- Holds the battery and electronics inside a robot bird's removable head.
- Datum: front face of a plate; s is forward from it, x left, h up from the crank line; mm.
- Plate: M3 screws at (x, h) = (±14, 5.5) and (±14, -51).
- Pack: 74 long, 43 x 43, corner radius 10.5, 290 g. Its centre is at s 67, h -21, and it must slide 25 aft for trim. It rests on 3 mm foam squeezed to 2, under two 12 mm straps.
- Left side: control board 66 x 40, holes on a 30.5 square, centre s 24, h -18; receiver 24 x 15 x 5.
- Right side: speed controller 45 x 24 x 9; arming socket 11 x 6, facing right at x -46, s 60, h -16.
- Behind the pack: battery socket 11 x 6 and fuse holder 16 x 7, reached from the front.
- Head inside: about 108 wide at s 52, 72 at s 100.
- Shaken at 5.5 Hz. Five a year.

One piece has to hold a pack, three boxes of electronics, two sockets and a fuse. Printed in PA12, all the brackets grow out of the tray, and five a year need no tooling.

It is an open trough, 47 mm wide inside: 43 mm of pack and a 2 mm gap on each side. The squeezed foam lies under the pack and at its front end. The walls are 1.6 mm. A front stop takes the pack's push in a nose landing. Slots 13 mm wide pass the straps round pack and floor. The side walls are high only near the plate, and drop forward so that the pack lifts out.

A bridge crosses the trough behind the pack, at s 17 to 20, and holds battery socket and fuse. Its lower edge, at h 8, clears the pack's top at h 0.5, so the pack slides beneath it. Four 4.5 mm bosses hold the board off the left wall. A hollow bracket brings the arming socket out to the right.

Four lugs with melted-in M3 inserts take the plate's screws, so the tray can be refitted without wearing the nylon.

The part in CadQuery (millimetres):

```python
"""Battery tray. Forward is -y, and the plate's front face lies at y = -108, so s = -108 - y; x is the brief's x, and z its h."""

from math import dist
import cadquery as cq

GLUE_PLAY = 0.1
PRINT_PLAY = 0.3
BOARD_PILOT = 2.3
M3_INSERT, INSERT_ROOM = (3, 4, 6), 1.5
FRONT_Y = -105
THICK = 3
HEAD_Y = FRONT_Y - THICK
RIB_W = 5
BATTERY = (74, 43, 43)
BATTERY_R = 10.5
BATTERY_AT = (-175, -21)
PAD = (20, 24, 3)
PAD_SQUEEZE = 1
PAD_ROOM = PAD[2] - PAD_SQUEEZE
TRAY_WALL, TRAY_X, TRAY_FLOOR, TRAY_STOP = 1.6, BATTERY[1] / 2 + PAD_ROOM, BATTERY_AT[1] - BATTERY[2] / 2 - PAD_ROOM, BATTERY_AT[0] - BATTERY[0] / 2 - PAD_ROOM
TRAY_TOP = 26
TRAY_SIDE = [(HEAD_Y, 10), (-120, 10), (-124, TRAY_TOP), (-131, TRAY_TOP), (-156, -7), (-182, -7), (TRAY_STOP - TRAY_WALL, -24), (TRAY_STOP - TRAY_WALL, -60), (HEAD_Y, -60)]
TRAY_SCREWS, TRAY_BOSS = [(14, 5.5), (-14, 5.5), (14, -51), (-14, -51)], (8, 9)
STRAP, STRAPS_Y, STRAP_SLOT = (12, 1), (-158, -182), (13, -30)  # width, thickness; where the slots begin in floor and wall
BRIDGE_Y, BRIDGE_H, BRIDGE_T, BATTERY_SOCKET_X, FUSE_X = -128, 17, 3, 12, -10
ARMING_AT = (-168, -16)
ARMING_X = -46
ARMING_PANEL = (19, 12)
BOARD_AT = (-132, -18)
BOARD_PITCH = 30.5
BOARD_BOSS = (6.5, 4.5)
SOCKET = (11, 6)
SOCKET_R = 2
FUSE_HOLDER = (16, 7, 12)

WALL_X = TRAY_X + TRAY_WALL


def bar(a, b, width, length):
    """A bar on the front plate from a to b."""
    plane = cq.Plane((a[0], HEAD_Y, a[1]), (b[0] - a[0], 0, b[1] - a[1]), (0, -1, 0))
    return cq.Workplane(plane).rect(dist(a, b), width, centered=(False, True)).extrude(length)


def trough(grown, top, length):
    """The battery's bed, grown outward from its inside."""
    bottom = TRAY_FLOOR - grown
    return (
        cq.Workplane("XZ", origin=(0, HEAD_Y, (top + bottom) / 2))
        .rect(2 * (TRAY_X + grown), top - bottom)
        .extrude(length)
        .edges("|Y and <Z")
        .fillet(BATTERY_R + grown)
    )


def panel_window(size):
    return cq.Sketch().rect(size[0] + PRINT_PLAY - GLUE_PLAY, size[1] + PRINT_PLAY - GLUE_PLAY).vertices().fillet(SOCKET_R)


# An open trough on the front plate; its walls carry the boards and sockets
side = cq.Workplane("YZ").polyline(TRAY_SIDE).close().extrude(WALL_X, both=True)
tray = trough(TRAY_WALL, TRAY_TOP, HEAD_Y - TRAY_STOP + TRAY_WALL).intersect(side)

boards = cq.Workplane("YZ", origin=(WALL_X + BOARD_BOSS[1], *BOARD_AT)).rarray(BOARD_PITCH, BOARD_PITCH, 2, 2)
tray = tray.union(boards.circle(BOARD_BOSS[0] / 2).extrude(-(BOARD_BOSS[1] + 4)))
tray = tray.cut(boards.circle(BOARD_PILOT / 2).extrude(-(BOARD_BOSS[1] + 1 + 4 - 4 + 4)))
tray = tray.cut(trough(0, TRAY_TOP, HEAD_Y - TRAY_STOP))

straps = (
    cq.Workplane("XY", origin=(0, 0, STRAP_SLOT[1]))
    .pushPoints([(way * (STRAP_SLOT[0] + WALL_X), y) for way in (1, -1) for y in STRAPS_Y])
    .rect(2 * WALL_X, STRAP[0] + 1)
    .extrude(-BATTERY[2])
)
tray = tray.cut(straps)

# Four lugs take the screws from the front plate
screws = cq.Workplane("XZ", origin=(0, HEAD_Y, 0)).pushPoints(TRAY_SCREWS)
lugs = screws.circle(TRAY_BOSS[0] / 2).extrude(TRAY_BOSS[1])
for x, h in TRAY_SCREWS:
    root = (WALL_X * x / abs(x), h) if h > 0 else (0.8 * x, TRAY_FLOOR - 0.5)
    lugs = lugs.union(bar((x, h), root, TRAY_BOSS[0] if h > 0 else RIB_W, TRAY_BOSS[1]))
tray = tray.union(lugs.cut(trough(0, 0, TRAY_BOSS[1])))
tray = tray.cut(screws.circle(M3_INSERT[1] / 2).extrude(M3_INSERT[2] + INSERT_ROOM))

# A bridge behind the pack holds its socket and the fuse
bridge = (
    cq.Workplane("XZ", origin=(0, BRIDGE_Y, BRIDGE_H))
    .rect(2 * WALL_X, 2 * (TRAY_TOP - BRIDGE_H))
    .extrude(-BRIDGE_T)
)
tray = tray.union(bridge)

# A bracket holds the arming socket behind the right cheek
bracket = cq.Workplane("YZ", origin=(ARMING_X, *ARMING_AT)).rect(*ARMING_PANEL).extrude(-ARMING_X - WALL_X)
inside = (
    cq.Workplane("YZ", origin=(ARMING_X + TRAY_WALL, ARMING_AT[0] + TRAY_WALL, ARMING_AT[1] + TRAY_WALL))
    .rect(*ARMING_PANEL)
    .extrude(-ARMING_X - WALL_X - TRAY_WALL)
)
tray = tray.union(bracket.cut(inside))

tray = tray.cut(cq.Workplane("YZ", origin=(ARMING_X, *ARMING_AT)).placeSketch(panel_window(SOCKET)).extrude(BRIDGE_T))
for x, size in ((BATTERY_SOCKET_X, SOCKET), (FUSE_X, FUSE_HOLDER)):
    tray = tray.cut(cq.Workplane("XZ", origin=(x, BRIDGE_Y, BRIDGE_H)).placeSketch(panel_window(size)).extrude(-BRIDGE_T))

result = tray
```
